- Fixed frame of an adjustable steering column. It bolts to the car's cross beam and guides a carriage that slides 60 mm forward in a crash.
- Datum: shaft axis; x forward, z up. Rear bolts are at x = −104.
- Car: four M8 bolts at x = −104 and 56, y = ±85.
- Carriage: 2 mm shoes, at first from x = −116 to −6.5, slide on tracks with tops at z = 13 and inner edges at about y = ±47.4. Its arms reach y = ±53.7, its roof z = 36.5. Two bosses on it, at (−24.5, ±28), rise to z = 39.
- Four sprung clamps press up with 690 N each on the tracks' undersides, z = 8.5, starting at (−125, ±63.5) and (6, ±58).
- Two 4 mm shear pins enter from below at (−111, ±60).
- Energy-absorbing plate: M5 screws at x = −29 and 5, y = ±59.5, z = 34. It also rests on the frame at z = 48, near (−42, ±30). Its 2 mm tongue is screwed on the carriage's two bosses and goes forward with them; its front edge starts at x = −4.5, and its screws' heads, 9.5 mm wide, reach z = 44.7.
- Small front bracket: M5 screws at (62.5, ±10.5), z = 45.5.
- Loads: 600 N up or down at x = −333; 3.5 kN forward in a crash.
- 25,000 a year, in a dry cabin.

The wheel load hangs far behind the bolts: 600 × (333 + 56) / 160 = 1.46 kN on the rear pair. That calls for a deep, stiff frame, and at this volume it is die cast in A380 aluminium.

Two flanged walls, about 5 mm thick at the foot, are tied by a rear arch and a front bridge. The bridge's underside at z = 41.5 lets the carriage pass below, and the plate's tongue with 0.5 mm to spare. The bosses of the bridge's screws hang down to z = 37.5, 1 mm above the carriage's roof. After 60 mm the tongue is still 2 mm short of these bosses, and its screws' heads are 2 mm short of the bridge, whose rear edge is set back for them.

The tracks are wanted on both faces, yet the die should open straight. So the top is open over them, and they stop for 18 mm under the arch, where the lower die half forms the tunnel. The shoes bridge that gap. For the same reason the tracks end at x = 35, where the front bridge begins; after 60 mm the shoes run past that end, but still lie on the 87 mm of track behind it.

The front mounting holes are 2 mm oblong to take up spacing errors. One shear-pin hole is round and locates the carriage; the other is a cross slot, so that both pins go in. Ribs run up the walls' outsides, and the M5 screws have cast bosses. Screw and pin holes are machined after casting.

The part in CadQuery (millimetres):

```python
"""Main bracket."""

from math import atan2, copysign, cos, degrees, dist, pi, radians, remainder, sin, tan
import cadquery as cq

DRAFT = 1.5
PITCH = {5: 0.8, 6: 1, 8: 1.25, 10: 2, 18: 1.5, 20: 1}
SIDES = (-1, 1)
SCREW_DEPTH = 10
SHEAR_PIN, SHEAR_D, SHEAR_LENGTH = (-111, 60), 4, 11  # x, y
SHEAR_HOLE = (SHEAR_D + 0.1, SHEAR_LENGTH + 0.5)
SHEAR_SLOT = (-SHEAR_PIN[1] - 0.5, -SHEAR_PIN[1] + 1.25)  # the far pin's hole is round and locates the carriage; the near one is a slot between these y
PARTING, FLANGE, MOUNT_TOP = 3, (8.5, 13), 15
RAIL_Y, WALL, WALL_TOP, BRIDGE = 47, (54, 59), 34, (41.5, 45.5)
MOUNT_X, MOUNT_Y, MOUNT_D = (-104, 56), 85, 9  # four M8 bolts to the cross beam
LUG_X, LUG_Y, LUG_TOP = (-69, 15), 90, 6.5
BRACKET_PLAN = [(-133.5, 65, 3), (-107.5, 97.5, 10.5), (-80, 87, 2), (-79.5, 100.5, 10), (-58.5, 100.5, 10), (-58, 83, 5), (4, 83, 5), (4.5, 100.5, 10),
                (25.5, 100.5, 10), (26, 82, 4), (63.5, 100.5, 10.5), (71, 68, 10)]
HOLLOW_PLAN = [(-140, 75), (-121, 75, 3), (-115, 83, 1), (-112, 75, 3), (-95, 75, 3), (-92, 87, 2), (-82, 83, 2), (-80, 78.5, 2), (27, 78.5, 2), (44, 86, 2), (47, 75, 3),
               (78, 75)]
ARCH_X, ARCH_TOP = (-70, -52), 54
WALL_LINE = [(-140, 17), (-119, 17), (-76, WALL_TOP), (11, WALL_TOP), (35, BRIDGE[1]), (80, BRIDGE[1])]
WALL_RIBS = [(-120, 5, 66, 62), (-105, 5, 66, 58), (-84, 5, 73, 52), (-12, 6, 65, 62), (38, 5.5, 74, 60), (66, 7, 68, 59.5)]  # x, width, y at the foot, y at bridge height
LEDGE_X, LEDGE_Y = (-56, -39), (15, 35)
EDGE_X, EDGE_Y = (-29, 5), 59.5  # the tear plate's screws
BOSS_CORES = [(-65.5, 5.5), (-48.5, 5), *[(x, 7.5) for x in EDGE_X], (65.5, 4.8)]  # x, size
SHEET = 2
PLATE_TOP = 50
FRONT_X = 62.5
FRONT_Y = 10.5
EDGE_SCREWS = [(x, s * EDGE_Y, WALL_TOP) for x in EDGE_X for s in SIDES]
FRONT_SCREWS = [(FRONT_X, s * FRONT_Y) for s in SIDES]


def corners(points, inset=0):
    """The corners of an outline, counterclockwise, its sides moved in by inset; a point's third number is its radius.

    Each is the arc's centre x and y, its radius (negative in an inward corner), the first side's outward direction and the turn.
    """
    if sum(a[0] * b[1] - b[0] * a[1] for a, b in zip(points, points[1:] + points[:1])) < 0:
        points = points[::-1]
    found = []
    for (x0, y0, *_), (x, y, *r), (x1, y1, *_) in zip(points[-1:] + points[:-1], points, points[1:] + points[:1]):
        start = atan2(y - y0, x - x0) - pi / 2
        turn = remainder(atan2(y1 - y, x1 - x) - pi / 2 - start, 2 * pi)
        radius = copysign(r[0], turn) if r else 0
        reach = (radius if r else inset) / cos(turn / 2)
        middle = start + turn / 2
        found.append((x - reach * cos(middle), y - reach * sin(middle), radius - inset if r else 0, start, turn))
    return found


def arc(x, y, r, start, turn):
    """A corner's first, middle and last point."""
    return [(x + r * cos(a), y + r * sin(a)) for a in (start, start + turn / 2, start + turn)]


def draw(plane, points, inset=0):
    """A closed wire through corner points; a third number is that corner's radius."""
    arcs = [arc(*corner) for corner in corners(points, inset)]
    path = plane.moveTo(*arcs[-1][2])
    for before, (first, middle, last) in zip(arcs[-1:] + arcs[:-1], arcs):
        if dist(before[2], first) > 1e-6:
            path = path.lineTo(*first)
        if dist(first, last) > 1e-6:
            path = path.threePointArc(middle, last)
    return path.wire()


def plan(half):
    return half + [(x, -y, *r) for x, y, *r in half[::-1]]


def section(half):
    return half + [(-y, *rest) for y, *rest in half[::-1]]


def oblong(xs, ys, r=0):
    return [(xs[i], ys[j], *[r] * bool(r)) for i, j in ((0, 0), (1, 0), (1, 1), (0, 1))]


def along_x(points, x0, x1):
    return draw(cq.Workplane("YZ", origin=(x0, 0, 0)), points).extrude(x1 - x0)


def drafted(points, z0, z1, angle=DRAFT, r=0):
    """An outline extruded from z0 up to z1, narrowing on its way; r rounds its far end."""
    inset = (z1 - z0) * tan(radians(angle))
    low, high = corners(points), corners(points, inset)
    faces = [cq.Face.makeFromWires(draw(cq.Workplane("XY", origin=(0, 0, z)), points, d).val()) for z, d in ((z0, 0), (z1, inset))]
    for i, (x, y, radius, start, turn) in enumerate(low):
        a, b = arc(*low[i - 1])[2], arc(*low[i])[0]
        c, d = arc(*high[i])[0], arc(*high[i - 1])[2]
        if dist(a, b) > 1e-6:
            side = [cq.Vector(*a, z0), cq.Vector(*b, z0), cq.Vector(*c, z1), cq.Vector(*d, z1)]
            faces.append(cq.Face.makeFromWires(cq.Wire.makePolygon(side, close=True)))
        if radius:
            wedge = cq.Solid.makeCone(abs(radius), abs(high[i][2]), z1 - z0, cq.Vector(x, y, z0), cq.Vector(0, 0, 1), degrees(abs(turn)))
            wedge = wedge.rotate(cq.Vector(x, y, 0), cq.Vector(x, y, 1), degrees(start if turn > 0 else start + turn + pi))
            faces += [f for f in wedge.Faces() if f.geomType() == "CONE"]
    body = cq.Workplane(obj=cq.Solid.makeSolid(cq.Shell.makeShell(faces)).fix())
    return body.faces(">Z").edges().fillet(r) if r else body


def cone(x, y, z0, z1, r0, r1):
    return cq.Workplane(obj=cq.Solid.makeCone(r0, r1, abs(z1 - z0), cq.Vector(x, y, z0), cq.Vector(0, 0, z1 - z0)))


def drafted_disc(x, y, d, z0, z1, angle, r=0):
    """A disc extruded from z0 to z1, narrowing on its way; r rounds its top."""
    body = cone(x, y, z0, z1, d / 2, d / 2 - abs(z1 - z0) * tan(radians(angle)))
    return body.faces(">Z").edges().fillet(r) if r else body


def lean(height):
    return height * tan(radians(DRAFT))


def pair(part):
    """A feature and its image across the column's middle."""
    return part.mirror("XZ", union=True)


def tapped(d, depth):
    """A blind tapped hole, going down from z = 0."""
    r, deep = (d - PITCH[d]) / 2, depth + 3 * PITCH[d]
    profile = [(0, 0), (d / 2, 0), (d / 2, -depth), (r, -depth), (r, -deep), (0, -deep - r * tan(radians(20)))]
    return cq.Workplane("XZ").polyline(profile).close().revolve(360, (0, 0, 0), (0, 1, 0))


def bracket_windows():
    rear = oblong((-150, ARCH_X[0]), (-WALL[0], WALL[0]), 2)
    front = plan([(ARCH_X[1], WALL[0], 2), (35, WALL[0], 2), (35, 39, 3), (41.5, 37, 3)])
    return [drafted(window, FLANGE[0], 60, -DRAFT) for window in (rear, front)]


def bracket_block():
    return drafted(plan(BRACKET_PLAN), PARTING, 56)


def ledges(top=PLATE_TOP - SHEET):
    return pair(drafted(oblong(LEDGE_X, LEDGE_Y, 2), FLANGE[0], top))


def bracket_room():
    """All that is hollow under the bracket: the flanges' underside and a tunnel under each bridge."""
    roof = PLATE_TOP - SHEET - 4
    room = along_x(section([(WALL[0], FLANGE[0]), (WALL[0] - lean(26.5), 35, 3), (35, roof, 26)]), -90, -10)
    room = room.union(along_x(section([(WALL[0], FLANGE[0]), (WALL[0] - lean(BRIDGE[0] - FLANGE[0]), BRIDGE[0], 2)]), 0, 80))
    room = room.intersect(bracket_block())
    for window in bracket_windows():
        room = room.cut(window)
    room = room.union(ledges(roof))
    room = room.cut(pair(cone(FRONT_X, FRONT_Y, BRIDGE[0] - 4, BRIDGE[0], 4.5, 5)))
    room = room.union(drafted(plan(HOLLOW_PLAN), PARTING, FLANGE[0], 5, 1))
    for x, d in BOSS_CORES:
        room = room.union(pair(drafted_disc(x, EDGE_Y + 0.5, d, PARTING, 19, 3, 1)))
    return room


def bracket_casting():
    body = along_x(section([(WALL[1] + 11.5, PARTING), (WALL[1] + 11, FLANGE[1]), (WALL[1], FLANGE[1], 11), (WALL[1] - lean(40), FLANGE[1] + 40)]), -140, 80)
    for x, width, foot, top in WALL_RIBS:
        rib = drafted(oblong((x - width / 2 - 0.7, x + width / 2 + 0.7), (-80, 80)), FLANGE[0], 50)
        rib = rib.intersect(along_x(section([(foot, FLANGE[1]), (top, BRIDGE[1])]), -140, 80))
        body = body.union(rib.edges().filter(lambda e: e.BoundingBox().zlen > 1).fillet(2))
    body = body.intersect(draw(cq.Workplane("XZ"), [(-140, 0), *WALL_LINE, (80, 0)]).extrude(120, both=True))
    for xs, half in ((ARCH_X, [(58, 20), (57.5, 38, 5), (36, PLATE_TOP - SHEET, 30)]),
                     ((ARCH_X[0], -61.5), [(66.5, FLANGE[1]), (61.5, 45, 8), (40, ARCH_TOP, 40)]),
                     ((-59, ARCH_X[1]), [(58, 20), (57.5, 41, 4), (36, ARCH_TOP - 2, 30)])):
        arch = drafted(oblong(xs, (-80, 80)), FLANGE[0], 56).intersect(along_x(section(half), -80, -40))
        foot = half[0][1]
        body = body.union(arch.edges().filter(lambda e: e.BoundingBox().xlen < 2 and e.Center().z > foot + 1).fillet(1.5))
    for x, foot, top in [(-48.5, 5, 3.2), *[(x, 7.5, 5.7) for x in EDGE_X]]:
        body = body.union(pair(cone(x, EDGE_Y, FLANGE[0], WALL_TOP, foot, top)))
    body = body.intersect(bracket_block())
    body = body.union(drafted(plan(BRACKET_PLAN), PARTING, FLANGE[1], r=1.5))
    rails = pair(along_x([(RAIL_Y, 0), (70, 0), (70, FLANGE[1]), (RAIL_Y + 0.5, FLANGE[1], 1)], -160, 80))
    for window in bracket_windows():
        body = body.cut(window.cut(rails))
    body = body.union(ledges())
    # the posts behind the carriage's arms
    body = body.union(pair(drafted([(-130, 51, 1), (-117, 51, 1), (-117, 59, 1), (-125, 59, 1), (-125, 54.5, 1), (-130, 54.5, 1)], FLANGE[0], 23)))
    for x in LUG_X:
        body = body.cut(pair(drafted(oblong((x - 7, x + 7), (82, 104), 3), LUG_TOP, 16, -5)))
        body = body.cut(pair(drafted(oblong((x - 11.5, x + 11.5), (LUG_Y, 110)), LUG_TOP, 16, -5)))
        body = body.cut(pair(drafted_disc(x, LUG_Y, 6, LUG_TOP, PARTING, 3)))
    for x, longer in zip(MOUNT_X, (0, 2)):
        body = body.union(pair(cone(x, MOUNT_Y, 2 * FLANGE[1] - MOUNT_TOP, MOUNT_TOP, 9.8, 9.3)))
        if longer:
            r = MOUNT_D / 2
            hole = drafted(oblong((x - longer / 2 - r, x + longer / 2 + r), (MOUNT_Y - r, MOUNT_Y + r), r), PARTING, MOUNT_TOP, -2)
        else:
            hole = drafted_disc(x, MOUNT_Y, MOUNT_D, PARTING, MOUNT_TOP, -2)
        body = body.cut(pair(hole))
    return body.cut(bracket_room())


bracket = bracket_casting()
for place in EDGE_SCREWS:
    bracket = bracket.cut(tapped(5, SCREW_DEPTH).translate(place))
bracket = bracket.cut(cq.Workplane("XY", origin=(0, 0, BRIDGE[1])).pushPoints(FRONT_SCREWS).circle(2.5).extrude(-9))
bracket = bracket.cut(cq.Workplane("XY", origin=(*SHEAR_PIN, PARTING)).circle(SHEAR_HOLE[0] / 2).extrude(SHEAR_HOLE[1]))
bracket = bracket.cut(
    cq.Workplane("XY", origin=(SHEAR_PIN[0], sum(SHEAR_SLOT) / 2, PARTING))
    .slot2D(SHEAR_SLOT[1] - SHEAR_SLOT[0] + SHEAR_HOLE[0], SHEAR_HOLE[0], 90)
    .extrude(SHEAR_HOLE[1])
)

result = bracket
```
